- The front half of a toy robot's left shoulder and upper arm, which swings 16° each way about 71 times a minute.
- Datum: the shoulder axis; x from the robot's centre plane, z up from the axis.
- Bearing: a 1.5 mm web at x 23.6 with a 12.3 mm bore, split on the same plane as this part.
- Drive: a sprung lever grips a 12 mm drum between x 16.6 and 20.9. Its two opposite teeth slip at 120 mN m when a child turns the arm.
- Travel by hand must end at 20° each way, against flat webs 8 mm above and below the axis.
- Elbow: a 10 mm square neck, 2 mm long from x 47 to 49, turned 23° forward, with a 14 mm flange inboard of it. Outboard of it the elbow is a 15 mm tube, which bends down on a 22 mm centre-line radius and leaves through the armour.
- Back half: a 2.3 mm screw enters from behind at x 59, z 14.5; there the halves meet 1 mm in front of the split.
- Two 0.9 mm wires run along the axis.
- 200,000 a year, dropped from 850 mm.

The arm has to be shell, bearing and overload stop at once, so I mould all three in one ABS half, parted on the arm's middle plane.

The journal is 12 mm across with a 6 mm bore. Wires on the axis only twist as the arm swings. A 15 mm flange inboard of the bearing web and a 14.6 mm collar outboard keep the arm in place sideways.

The drum's two notches lie across the split, half of each in this part. They are 0.8 mm deep with 45° flanks, so the lever's teeth ride out instead of shearing. At 120 mN m each of the two notches carries 120 / 12 = 10 N. A wing reaches 13.5 mm from the axis, and its tapered faces land flat on the webs at 20°.

A 1.4 mm rib sits in the elbow's neck. Its opening has one flat in each half, 10.16 mm apart, and these two key the neck at 23°. The other sides widen toward the split, because a square turned 23° would be undercut in the mould. The back half's screw bites in a 4.9 mm post.

CAD program (CadQuery, mm):

```python
"""Left armour front."""

import math
import cadquery as cq

DRAFT = 1  # degrees, on bosses, ribs and pockets
LEAN = 1.5  # degrees, of the skins beside their seams
SEAM = 0.05  # each half stands back so far, and its bosses close first
GAP = 0.1  # round inserts
SCREW_PILOT, SCREW_BOSS = 1.85, 4.9
HAND_X = 71
ELBOW_BEND = 23
CUP = ((42.3, -9.5, 34.9, 7.5, 6, 2.1), (45.2, -15, 33.9, 13, 10.5, 2.2), (46.5, -18.5, 41, 19.3, 15.8, 2.3),
       (48.3, -20, 52, 24.5, 17.6, 2.4), (52, -20, 63.5, 26.3, 17.8, 2.4))
CUP_RIM = ((20, -30, 0), (50.5, -30, 0), (50, 8, 40), (65.5, 32, 0), (20, 32, 0))
SHIELD = ((47.4, -17.6, 47, 19.5, 15, 2.4), (49.8, -18.4, 57, 23.6, 16, 2.4), (53, -18.5, 66, 25, 16, 2.4),
          (57.3, -17, 72.3, 24.3, 13.6, 2.4), (59.8, -14, 74.6, 20.5, 9.8, 2.4))
ARMOUR_ROOM = ((43.9, -8.7, 36.6, 8.1, 5.5, 2.1), (46.3, -13.3, 36.3, 11.9, 9, 2.2), (47.8, -16.2, 42.3, 17.7, 13.3, 2.3),
               (49.8, -16.7, 53, 21.2, 14.2, 2.4), (53, -16.7, 65.6, 23.2, 14.2, 2.4), (56.5, -15.3, 71, 22.6, 12, 2.4),
               (58.3, -13.2, 72.9, 20.6, 9, 2.4))
ARMOUR_SCREW = (59, 14.5, -1)
JOURNAL_D = 12
JOURNAL_BORE = 6
JOURNAL_COLLAR, JOURNAL_FLANGE = 14.6, 15
FLANGE_X, CRADLE_X, CRADLE_T = 20.9, 23.6, 1.5
CRADLE_ROOM = 8
STOP_ANGLE, STOP_R, STOP_X = 20, 13.5, (25, 27.9)  # turned by hand, a wing on each armour half comes to lie on the webs over and under the journal
DRUM_D, DRUM_X = 12, 16.6  # the journal's inner end, which carries the lever inboard of the flange
NOTCH_H, NOTCH_RAMP = 0.8, (0.2, 1.3)  # flanks at 45 degrees, which end in lead-in ramps: their height and reach
ELBOW_R, ELBOW_D = 22, 15
ELBOW_EXIT = 50  # degrees along the elbow, where it leaves the armour
ELBOW_NECK = 10
ELBOW_GROOVE = 2


def tan(degrees):
    return math.tan(math.radians(degrees))


def polar(radius, degrees):
    return radius * math.cos(math.radians(degrees)), radius * math.sin(math.radians(degrees))


def running(steps):
    """The distance run at each point, from the steps between them."""
    run = [0]
    for step in steps:
        run.append(run[-1] + step)
    return run


def step_at(run, s):
    return max(k for k in range(len(run) - 1) if run[k] <= s)


def along(points, run, s):
    k = step_at(run, s)
    t = (s - run[k]) / (run[k + 1] - run[k])
    return tuple(a + (b - a) * t for a, b in zip(points[k], points[k + 1]))


def oval(half, thick, power):
    """A closed section, widest on y = 0. Fullness 2 is an ellipse, 3 is squarish; both halves lean in from the seam."""
    edges = []
    for depth in (thick, -thick):
        slant = min(tan(LEAN) * thick, 0.6 * half)
        fine = []
        for k in range(201):
            c, s = polar(1, 180 * k / 200)
            rise = s ** (2 / power) if 0 < k < 200 else 0
            fine.append(((half - slant * rise) * math.copysign(abs(c) ** (2 / power), c), depth * rise))
        run = running(math.dist(a, b) for a, b in zip(fine, fine[1:]))
        points = [cq.Vector(*along(fine, run, run[-1] * k / 12)) for k in range(13)]
        ways = [cq.Vector(-slant, way * depth).normalized() * (run[-1] / 12) for way in (1, -1)]
        edges.append(cq.Edge.makeSpline(points, tangents=ways, parameters=list(range(13)), scale=False))
    return cq.Wire.assembleEdges(edges)


def steps_of(rows):
    return [math.hypot(b[0] - a[0], max(abs(v - u) for u, v in zip(a[1:4], b[1:4]))) for a, b in zip(rows, rows[1:])]


def faired(rows, count):
    """Rows at even steps, on curves that pass through the given ones and never overshoot them."""
    steps = steps_of(rows)
    rates = [[(v - u) / h for u, v in zip(a, b)] for a, b, h in zip(rows, rows[1:], steps)]
    slopes = [rates[0], *([2 * p * q / (p + q) if p * q > 0 else 0 for p, q in zip(a, b)] for a, b in zip(rates, rates[1:])), rates[-1]]
    run, out = running(steps), []
    for s in (run[-1] * i / count for i in range(count + 1)):
        k = step_at(run, s)
        t, h = (s - run[k]) / steps[k], steps[k]
        out.append(tuple((1 + 2 * t) * (1 - t) ** 2 * a + t * (1 - t) ** 2 * h * p + t * t * (3 - 2 * t) * b + t * t * (t - 1) * h * q
                         for a, b, p, q in zip(rows[k], rows[k + 1], slopes[k], slopes[k + 1])))
    return out


def armour_skin(rows):
    """A loft through sections that tilt about y.

    They fan out a little, so that its flat ends have draft.
    """
    sections, rows = [], faired(rows, 13)
    for k, (x0, z0, x1, z1, half, full) in enumerate(rows):
        tilt = 1.5 * DRAFT * (1 - 2 * k / (len(rows) - 1))
        up = cq.Vector(x1 - x0, 0, z1 - z0)
        middle = cq.Vector((x0 + x1) / 2, 0, (z0 + z1) / 2)
        plane = cq.Plane(middle, up, up.cross(cq.Vector(0, 1, 0)))
        place = plane.location * cq.Location(cq.Vector(0, 0, 0), cq.Vector(1, 0, 0), tilt)
        sections.append(oval(up.Length / 2, half, full).moved(place))
    return cq.Solid.makeLoft(sections)


def outline(points, y, grow=0):
    """A polygon with round corners (x, z, radius) at that y, counterclockwise from the front, grown outward."""
    corners = [cq.Vector(*p[:2]) for p in points]
    edges, ends = [], []
    for k, corner in enumerate(corners):
        u, v = (corners[k - 1] - corner).normalized(), (corners[(k + 1) % len(corners)] - corner).normalized()
        half, inward, convex = math.acos(u.dot(v)) / 2, (u + v).normalized(), math.copysign(1, v.cross(u).z)
        radius = points[k][2] + convex * grow if points[k][2] else 0
        corner = corner - inward * (convex * grow / math.sin(half))
        ends.append((corner + u * (radius / math.tan(half)), corner + v * (radius / math.tan(half))))
        if radius:
            edges.append(cq.Edge.makeThreePointArc(ends[-1][0], corner + inward * (radius / math.sin(half) - radius), ends[-1][1]))
    edges += [cq.Edge.makeLine(a[1], b[0]) for a, b in zip(ends, ends[1:] + ends[:1])]
    return cq.Wire.assembleEdges(edges).moved(cq.Workplane("XZ", origin=(0, y, 0)).plane.location)


def journal():
    drum, flange, neck, collar = DRUM_D / 2, JOURNAL_FLANGE / 2, JOURNAL_D / 2, JOURNAL_COLLAR / 2
    near, far = CRADLE_X - CRADLE_T / 2 - 0.2, CRADLE_X + CRADLE_T / 2 + 0.35
    profile = [(DRUM_X - 0.2, 0), (DRUM_X, drum - 0.5), (DRUM_X + 0.5, drum), (FLANGE_X + GAP, drum), (FLANGE_X + 0.2, flange - 0.3),
               (FLANGE_X + 0.5, flange), (near - 0.15, flange), (near, neck), (far, neck), (far + 0.1, collar), (43, collar), (43, 0)]
    return cq.Workplane("XY").polyline(profile).close().revolve(360, (0, 0, 0), (1, 0, 0))


def stop_wing():
    """Its flanks come to lie flat on the cradle's webs."""
    (near, far), (c, s), root = STOP_X, polar(1, STOP_ANGLE + DRAFT), 4.5

    def high(y):
        return (CRADLE_ROOM - y * s) / c

    stations = ((2, high(root) + 0.06), (root, high(root)), (STOP_R, high(STOP_R)))
    sections = [cq.Workplane("XZ", origin=((near + far) / 2, -y, 0)).rect(far - near - 2 * y * tan(DRAFT) * 0.7, 2 * h).val()
                for y, h in stations]
    return cq.Solid.makeLoft(sections, True)


def armour_solid():
    rim = cq.Solid.makeLoft([outline(CUP_RIM, 1), outline(CUP_RIM, -24, -25 * tan(2))], True)
    return (
        cq.Workplane(obj=armour_skin(CUP))
        .intersect(cq.Workplane(obj=rim))
        .union(cq.Workplane(obj=armour_skin(SHIELD)))
        .union(journal())
        .union(cq.Workplane(obj=stop_wing()))
    )


def armour_room():
    """The hollow, with all that lies past the seam, but for a rib and the screw's post."""
    x, z, y = ARMOUR_SCREW
    length = 36
    beyond = cq.Workplane("XY").box(300, 150, 450, centered=False).translate((-150, -SEAM, -150))
    deep = 24 - 2 * SEAM
    wider = 2 * deep * tan(DRAFT)
    rib = (
        cq.Workplane("XZ", origin=(HAND_X - ELBOW_R - ELBOW_GROOVE / 2, -2 * SEAM, 0))
        .rect(1.4, 20)
        .workplane(offset=deep)
        .rect(1.4 + wider, 20 + wider)
        .loft(ruled=True)
    )
    post = cq.Solid.makeCone(SCREW_BOSS / 2, SCREW_BOSS / 2 + length * tan(DRAFT), length, cq.Vector(x, y, z), cq.Vector(0, -1, 0))
    return cq.Workplane(obj=armour_skin(ARMOUR_ROOM)).union(beyond).cut(rib).cut(cq.Workplane(obj=post))


def journal_notch():
    """A notch for one of the lever's teeth."""
    (ramp, reach), drum = NOTCH_RAMP, DRUM_D / 2
    flank = [(NOTCH_H - ramp, drum - ramp), (reach + 0.1, math.sqrt(drum ** 2 - reach ** 2) + 0.01)]
    notch = [(0, drum - NOTCH_H), *flank, (0, drum + 0.6), *((-y, z) for y, z in flank[::-1])]
    return cq.Workplane("YZ", origin=(FLANGE_X, 0, 0)).polyline(notch).close().extrude(DRUM_X - FLANGE_X - 1)


def elbow_passage():
    """The way out for the elbow, which lies turned forward about the shoulder axis."""
    x, z = polar(ELBOW_R, ELBOW_EXIT)
    drop, r = ELBOW_R - z, ELBOW_D / 2 + 0.45
    ahead, down = polar(drop, 90 - ELBOW_BEND)
    way_out = cq.Plane((HAND_X - ELBOW_R + x, -ahead, -down), (0, 1, 0), (z, 0, -x))
    passage = cq.Sketch().rect(2 * r, 2 * r).vertices("<X").fillet(r - 0.1)
    return cq.Workplane(way_out).workplane(offset=-4.5).placeSketch(passage).extrude(14)


def elbow_neck():
    corners = [polar((ELBOW_NECK / 2 + 0.08) * math.sqrt(2), a - ELBOW_BEND) for a in (45, 135, 225, 315)]
    neck = [corners[0], (0, corners[1][1] + 0.05), corners[1], corners[2], (0, corners[3][1] - 0.05), corners[3]]
    start = HAND_X - ELBOW_R - ELBOW_GROOVE - 0.5
    return cq.Workplane("YZ", origin=(start, 0, 0)).polyline(neck).close().extrude(ELBOW_GROOVE + 1)


def pilot(depth, lead=0.3):
    """The screw's hole, with a lead-in."""
    x, z, y = ARMOUR_SCREW
    r = SCREW_PILOT / 2
    profile = [(0, 0.01), (r + lead + 0.01, 0.01), (r, -lead), (r - depth * tan(0.7), -depth), (0, -depth)]
    return cq.Workplane("XY", origin=(x, y, z)).polyline(profile).close().revolve(360, (0, 0, 0), (0, 1, 0))


bore = cq.Workplane("YZ", origin=(DRUM_X - 1, 0, 0)).circle(JOURNAL_BORE / 2).extrude(44 - (DRUM_X - 1))
notch = journal_notch()

result = (
    armour_solid()
    .cut(armour_room())
    .cut(bore)
    .cut(notch)
    .cut(notch.rotate((0, 0, 0), (1, 0, 0), 180))
    .cut(elbow_passage())
    .cut(elbow_neck())
    .cut(pilot(10))
)
```
